Sliding in a 90 mm barrel, this part guides a ball nut and meets the lower end stop, a steel ring, with up to 84 kN; 120 a year. Taking the underside of the nut's flange as datum, the nut's 50 mm body hangs 78 mm down, its flange is 80 × 12 mm, with two flats 62 mm apart at 90 and 270° and six 9 mm holes on a 65 mm circle at 0, 45, 135, 180, 225 and 315°, a steel disc of 81 × 10 mm lies on top with M8 threads in line, and the stop is to be met 31 mm below. Guide tape 6 × 1.5 mm and a magnet strip 20 × 3 mm for the position switches go round the part, and with the cylinder retracted a grease nipple in the barrel wall, centred 13 mm above the datum, must feed a 6 mm port in the flange's rim, at 22.5° and 6 mm above the datum, however the part is twisted.

The piston is a sleeve round the nut, 53 mm long: 31 mm down to the stop and 22 mm up round flange and disc, in an 81 mm recess. Six M8 screws from below clamp all three together, their heads sunk 12.5 mm so that they never touch the stop.

It is turned from 6061 bar to 89 mm. The tape, not the metal, runs on the barrel, in three grooves. The magnet's groove lies between the lowest two. There, beside the screw heads, is the weakest section: about 2,110 mm², so 84 kN give 40 MPa.

Grease must arrive at any twist, so a groove 6 mm wide runs all the way round between the upper two tapes, which close it off. A 4 mm duct leads from it to the flange's port. The duct keeps to the groove's lower edge, yet its centre is 9 mm above the datum, 3 mm higher than the port's: the duct spans 7 to 11 mm and the port 3 to 9 mm, so they overlap by 2 mm and the grease gets through.

The walls are thin in places: 1.5 mm between magnet groove and screw heads, 2 mm behind the grease groove.

The part in CadQuery (millimetres):

```python
"""Piston. It stands on z = 0, the face that meets the stop; the brief's datum, the underside of the nut's flange, is at z = 31."""

import math
import cadquery as cq

STROKE, SPARE = 200, 12  # working stroke; overtravel to each buffer
EDGE = 0.5  # broken edges
LEAD_IN = 1  # chamfer of bores, spigots and threads
METRIC = {4: (0.7, 4.5, 8, 4.5), 5: (0.8, 5.5, 10, 5.5), 6: (1, 6.6, 11, 7), 8: (1.25, 9, 15, 9), 10: (1.5, 11, 17, 11), 14: (2, 15.5, 24, 15), 20: (2.5, 22, 33, 21)}
DUCT_D = 4
BARREL_Z = 180
CAP_Z = 574
SEAT_SPIGOT = 10
CAP_SPIGOT = 8
BUFFER_T = 30
LOWER_BUFFERS = 2
STOP_RING_T = 3
ROD_FOOT_T = 10
PISTON_D, COLLAR_BORE, PISTON_BORE = 89, 81, 54
NUT_SINK_D = 14
NUT_SINK = 12.5
STRIP_D = 86.9
STRIP_W = 6
STRIP_ATS = (1.5, 30.5, 45.5)
MAGNET_D, MAGNET_W, MAGNET_AT = 82, 20, 9
GREASE_GROOVE_D, GREASE_GROOVE_W, GREASE_AT, NUT_PORT_ANGLE = 85, 6, 38, 22.5
NUT_D = 50
NUT_FLANGE_T = 12
NUT_PCD = 65
NUT_ANGLES = (0, 45, 135, 180, 225, 315)
STOP_RING_ZS = [BARREL_Z + SEAT_SPIGOT + k * (STOP_RING_T + BUFFER_T) for k in range(LOWER_BUFFERS + 1)]
PISTON_Z = STOP_RING_ZS[-1] + STOP_RING_T + SPARE
ROD_Z = CAP_Z - CAP_SPIGOT - BUFFER_T - SPARE - STROKE
PISTON_L = ROD_Z - PISTON_Z
NUT_SEAT = PISTON_L - ROD_FOOT_T - NUT_FLANGE_T


def polar(r, angle, left=0):
    """The point r out along the angle, and so far to the left of that line."""
    c, s = math.cos(math.radians(angle)), math.sin(math.radians(angle))
    return r * c - left * s, r * s + left * c


def bevelled(points):
    """An outline in which a third number chamfers its corner."""
    out = []
    for before, (x, y, *cut), after in zip([points[-1], *points], points, [*points[1:], points[0]]):
        for other in (before, after) if cut else ():
            share = cut[0] / math.dist((x, y), other[:2])
            out.append((x + (other[0] - x) * share, y + (other[1] - y) * share))
        out += [] if cut else [(x, y)]
    return out


PISTON_GROOVES = sorted([*[(z, z + STRIP_W, STRIP_D / 2) for z in STRIP_ATS], (MAGNET_AT, MAGNET_AT + MAGNET_W, MAGNET_D / 2), (GREASE_AT, GREASE_AT + GREASE_GROOVE_W, GREASE_GROOVE_D / 2)])
PISTON = [(PISTON_BORE / 2, 0, EDGE), (PISTON_D / 2, 0, EDGE), *[p for a, b, r in PISTON_GROOVES for p in ((PISTON_D / 2, a), (r, a), (r, b), (PISTON_D / 2, b))], (PISTON_D / 2, PISTON_L, EDGE),
          (COLLAR_BORE / 2, PISTON_L, EDGE), (COLLAR_BORE / 2, NUT_SEAT), (NUT_D / 2, NUT_SEAT, LEAD_IN), (NUT_D / 2, NUT_SINK), (PISTON_BORE / 2, NUT_SINK)]
NUT_HOLES = [polar(NUT_PCD / 2, a) for a in NUT_ANGLES]
DUCT_WAY, DUCT_AT = (*polar(1, NUT_PORT_ANGLE), 0), GREASE_AT + DUCT_D / 2

duct = cq.Workplane(cq.Plane(origin=(0, 0, DUCT_AT), normal=DUCT_WAY)).circle(DUCT_D / 2).extrude(PISTON_D / 2)

piston = (
    cq.Workplane("XZ")
    .polyline(bevelled(PISTON))
    .close()
    .revolve(360, (0, 0, 0), (0, 1, 0))
    .faces("<Z")
    .workplane(origin=(0, 0, 0))
    .pushPoints(NUT_HOLES)
    .cboreHole(METRIC[8][1], NUT_SINK_D, NUT_SINK)
    .cut(duct)
)

result = piston
```
